A tilting camera head hangs in a yoke on top of a rover's mast, and this bracket joins the yoke to the mast. Take the middle of the mast's top face as datum. That face is 32 mm across, with four M3 threads on a 24 mm circle, at 45° to the tilt axis. The yoke's two arms are 50 mm apart inside, and each has two holes for M3 screws from outside, 14.5 mm up and 5.5 mm either side of the middle. The tilt axis is 59.3 mm up. With the camera tilted 60° down, its 36 mm wide cover swings between the arms to 5.8 mm above the mast, and a wall beside the left arm comes down to 24 mm. A hand may push the head sideways with 20 N. It is used outdoors, in dust. Yearly need: 20.

The camera needs the space in the middle, so the bracket is a shallow U: a flat base and two upright legs, laser-cut and bent from 1.9 mm 5052-H32.

Over the legs it measures 50 mm, to fill the yoke. Base and button heads together are 3.6 mm high, which leaves the camera's cover about 2 mm. The legs stop at 20 mm, 4 mm below the moving wall.

No spanner reaches inside once the head is in, so each leg has two 4.2 mm holes for clinch nuts. They stand 1.5 mm proud and still leave 43 mm between them for the 36 mm cover.

The bracket is 27 mm deep. If one leg takes the whole push, the section through its holes sees 20 × 44.8 / (18.6 × 1.9² / 6) = 80 MPa, less than half the sheet's yield. The legs' upper corners have a 5 mm radius.

The model, in build123d:

```python
"""Saddle."""

import math
from build123d import *

SHEET = 1.9
BEND_R = 2
M3_CLEAR = 3.4
CLINCH_HOLE = 4.2
CAP_PCD = 24
YOKE_GAP, SADDLE_D, SADDLE_H, SADDLE_SCREW_Z, SADDLE_SCREW_Y = 50, 27, 20, 14.5, 5.5
CUT = Mode.SUBTRACT


def circle_of(diameter, start=45):
    """Four places on a bolt circle."""
    return [(diameter / 2 * math.cos(math.radians(start + 90 * k)), diameter / 2 * math.sin(math.radians(start + 90 * k))) for k in range(4)]


def bend(a, b, t):
    """The quarter round that turns a sheet up at its edge from a to b; the sheet lies to the left of that edge."""
    along = Vector(b) - Vector(a)
    with BuildPart() as corner:
        with BuildSketch(Plane(Vector(a) + Vector(0, 0, BEND_R + t), x_dir=along.cross(Vector(0, 0, 1)), z_dir=-along)):
            Circle(BEND_R + t)
            Circle(BEND_R, mode=CUT)
            Rectangle(BEND_R + t, BEND_R + t, align=(Align.MIN, Align.MAX), mode=Mode.INTERSECT)
        extrude(amount=-along.length)
    return corner.part


def flange(a, b, t):
    """The outer face of the flange on that bend: x along the edge, y up from the sheet's underside."""
    along = (Vector(b) - Vector(a)).normalized()
    out = along.cross(Vector(0, 0, 1))
    return Plane(out * (Vector(a).dot(out) + BEND_R + t), x_dir=along, z_dir=out)


def span(x0, x1, y0, y1):
    with BuildSketch() as area:
        with Locations(((x0 + x1) / 2, (y0 + y1) / 2)):
            Rectangle(abs(x1 - x0), abs(y1 - y0))
    return area.sketch


x, y = YOKE_GAP / 2 - BEND_R - SHEET, SADDLE_D / 2
with BuildPart() as saddle:
    with BuildSketch():
        Rectangle(2 * x, SADDLE_D)
        with Locations(*circle_of(CAP_PCD)):
            Circle(M3_CLEAR / 2, mode=CUT)
    extrude(amount=SHEET)
    for edge in (((x, -y), (x, y)), ((-x, y), (-x, -y))):
        add(bend(*edge, SHEET))
        with BuildSketch(flange(*edge, SHEET)) as leg:
            add(span(-y, y, BEND_R + SHEET, SADDLE_H))
            fillet(leg.vertices().group_by(Axis.Y)[-1], 5)
            with Locations((-SADDLE_SCREW_Y, SADDLE_SCREW_Z), (SADDLE_SCREW_Y, SADDLE_SCREW_Z)):
                Circle(CLINCH_HOLE / 2, mode=CUT)
        extrude(amount=-SHEET)

result = saddle.part
```
